- Guards live ultrasonic transducers under a wash tank from hands below.
- Datum: underside of the tank floor, inner face of its front wall, centre line.
- Thirty transducers hang 52 mm down, within x = ±385. The floor may sag several millimetres at mid-span when full; nothing may touch it.
- Front support: a ledge 25 mm deep and 820 mm long, its top 74 mm down. It cannot be reached with tools.
- Rear support: back of a skirt 800 mm wide, 587 mm behind the front wall, with M5 threads at x = ±300, 17 mm down. Beside the skirt, the tank's rear wall ends 5 mm down.
- A 25 mm cable grommet passes the front wall at x = 195, 48 mm down.
- Other parts begin 78 mm down.
- The cover goes in and out from the rear.
- Carries only itself. Warm, damp air. 1,000 a year.

With no tool access at the front, the cover has to find its own support there and be fastened only at the back. It is a tray in 1 mm stainless 304, laser cut and folded, 810 mm wide and 583 mm long.

The front edge turns up 12 mm at 45°. This ramp rides onto the ledge as the tray slides in, and it stiffens the long free edge. About 7 mm of flat then lies on the ledge, and the tip stays 5 mm from the wall. Above the ramp the front is open for the cables.

Side and rear walls are 66 mm high and end 8 mm below the tank's floor. The side walls pass 3 mm under the edge of its rear wall. The side walls stand near the tank's ends, where the floor sags least. The tray's bottom is 21 mm below the transducers.

The rear wall lies against the skirt, with two 7 mm holes for M5 screws. Toothed washers under their heads bond the tray to the earthed tank, for it can be touched and live leads run above it. The front is held by weight alone, so the first tray should be checked for buzzing.

The part in FreeCAD (millimetres):

```python
"""Transducer cover. Open at the front, above its lip; origin on the machine's centre line,
280 mm behind the inner face of the tank's front wall, and level with the tray's underside, 74 mm below the tank floor's."""

import math

import FreeCAD as App
import Part
from FreeCAD import Vector

TANK_T = 2
SKIN_T = 1
DEPTH = 730
RIM_Z = 790
FRONT_RIM = 85
SPLASH_Y = 305
TANK_H = 300
FLOOR_Z = RIM_Z - TANK_H
TANK_FRONT = FRONT_RIM - DEPTH / 2
COVER_W = 810
COVER_H = 66
COVER_GAP = 8
COVER_PLAY = 5
COVER_LIP = 12  # its front edge is turned up at 45 degrees, which stiffens it and leads it onto the ledge
COVER_Z, COVER_SCREW_XS, COVER_SCREW_Z = FLOOR_Z - TANK_T - COVER_GAP - COVER_H, (-300, 300), FLOOR_Z - 19
FLOAT = {5: 7, 6: 8}

x, front, rear, bend = COVER_W / 2, TANK_FRONT + COVER_PLAY, SPLASH_Y + TANK_T + SKIN_T, 2 * SKIN_T
root = front + COVER_LIP


def profile(points):
    """Face within lines from point to point; a pair (end, centre) makes an arc."""
    edges = []
    start = points[0]
    for point in points[1:] + points[:1]:
        if isinstance(point, tuple):
            end, centre = point
            radius = (start - centre).Length
            middle = (start - centre) + (end - centre)
            middle.normalize()
            edges.append(Part.Arc(start, centre + middle * radius, end).toShape())
        else:
            end = point
            edges.append(Part.LineSegment(start, end).toShape())
        start = end
    return Part.Face(Part.Wire(edges))


# floor and side walls
left = Vector(bend - x, front, bend)
right = Vector(x - bend, front, bend)
sides = profile([
    Vector(-x, front, COVER_H),
    Vector(-x, front, bend),
    (Vector(bend - x, front, 0), left),
    Vector(x - bend, front, 0),
    (Vector(x, front, bend), right),
    Vector(x, front, COVER_H),
    Vector(x - SKIN_T, front, COVER_H),
    Vector(x - SKIN_T, front, bend),
    (Vector(x - bend, front, SKIN_T), right),
    Vector(bend - x, front, SKIN_T),
    (Vector(SKIN_T - x, front, bend), left),
    Vector(SKIN_T - x, front, COVER_H),
]).extrude(Vector(0, rear - bend - front, 0))

# the side walls are cut back to the lip's slope
slope = profile([
    Vector(-x, front, 0),
    Vector(-x, root + bend, 0),
    Vector(-x, root + bend, bend),
    Vector(-x, front, COVER_LIP + 2 * bend),
]).extrude(Vector(2 * x, 0, 0))

# lip, floor and rear wall
edge = SKIN_T * math.sqrt(0.5)
setback = bend * math.tan(math.radians(22.5))  # from the lip's root to the ends of its bend
rise = setback * math.sqrt(0.5)
end_x = bend - x
lip_centre = Vector(end_x, root + setback, bend)
rear_centre = Vector(end_x, rear - bend, bend)
lip = profile([
    Vector(end_x, front, COVER_LIP),
    Vector(end_x, root - rise, rise),
    (Vector(end_x, root + setback, 0), lip_centre),
    Vector(end_x, rear - bend, 0),
    (Vector(end_x, rear, bend), rear_centre),
    Vector(end_x, rear, COVER_H),
    Vector(end_x, rear - SKIN_T, COVER_H),
    Vector(end_x, rear - SKIN_T, bend),
    (Vector(end_x, rear - bend, SKIN_T), rear_centre),
    Vector(end_x, root + setback, SKIN_T),
    (Vector(end_x, root - rise + edge, rise + edge), lip_centre),
    Vector(end_x, front + edge, COVER_LIP + edge),
]).extrude(Vector(2 * (x - bend), 0, 0))

screw_holes = [
    Part.makeCylinder(FLOAT[5] / 2, 6, Vector(u, rear - 3, COVER_SCREW_Z - COVER_Z), Vector(0, 1, 0))
    for u in COVER_SCREW_XS
]

result = sides.cut(slope).fuse(lip).removeSplitter().cut(screw_holes)
Part.show(result)
```
